An electromagnet shakes a dosing chute by pulling on a steel armature. This bracket hangs the armature under the chute's carrier plate.

Origin: underside of the carrier plate (Z 0), back face of the armature (X 0), chute centreline (Y 0). The magnet pulls towards −X.
- The armature is 66 mm wide and 32 mm high, centred at Z −52, with M5 threads in its back at Y ±25.
- The carrier plate has countersunk M5 holes at X 27, Y ±25. Screws come from above only, because the chute covers them later.
- Two rails leave 95 mm between them.

The pull peaks at 105 N, about 26 times a second. The air gap is only 2.6 mm, so the armature must not give noticeably. Indoor use; 200 a year.

Stiffness decides this part. An angle of 5 mm S235, laser cut and bent once, does it in one piece.

It is 76 mm wide, which covers the armature and stays between the rails. The upright leg lies flat on the armature's back and reaches down to Z −70, past its lower edge.

The pull gives at most 105 N x 52 mm = 5.5 N·m. Over 76 x 5²/6 = 317 mm³ that is 17 MPa, low enough for endless cycles. The leg below the bend yields about 0.02 mm, little against a gap of 2.6 mm.

The foot has two M5 threads through its 5 mm, so screws from above need no nut that would be out of reach. The leg has 5.5 mm holes for the armature's screws. Zinc plating keeps rust off.

CAD program (OpenSCAD, mm):

```openscad
// Armature bracket.

$fn = 96;

CLEARANCE = 5.5; // M5
CARRIER_T = 6;
CHUTE_Z = 250;
MAGNET_Z = 192;
MAGNET_SCREWS = [for (y = [-25, 25]) [y, 0]];
BRACKET_T = 5; // the inside radius of a bend is one thickness
ARMATURE_FOOT_SCREWS = [for (y = [-25, 25]) [27, y]];

t = BRACKET_T;
drop = CHUTE_Z - CARRIER_T - MAGNET_Z;
length = 40;
width = 76;
leg = drop + 8;
eps = 0.01;

function arc(centre, r, from, to, steps = 24) =
    [for (i = [0:steps])
        let (a = from + (to - from) * i / steps)
        centre + r * [cos(a), sin(a)]];

// Side view: x along the foot, y up.
module profile() {
    bend = [2 * t, -2 * t];
    polygon(concat(
        [[length, 0]],
        arc(bend, 2 * t, 90, 180),
        [[0, -2 * t - leg], [t, -2 * t - leg]],
        arc(bend, t, 180, 90),
        [[length, -t]]
    ));
}

difference() {
    rotate([90, 0, 0])
        linear_extrude(width, center = true)
            profile();

    // Tapped M5 holes in the foot
    for (p = ARMATURE_FOOT_SCREWS)
        translate([p[0], p[1], -t - eps])
            cylinder(d = 5, h = t + 2 * eps);

    // Clearance holes for the magnet's screws
    for (p = MAGNET_SCREWS)
        translate([-eps, p[0], p[1] - drop])
            rotate([0, 90, 0])
                cylinder(d = CLEARANCE, h = t + 2 * eps);
}
```
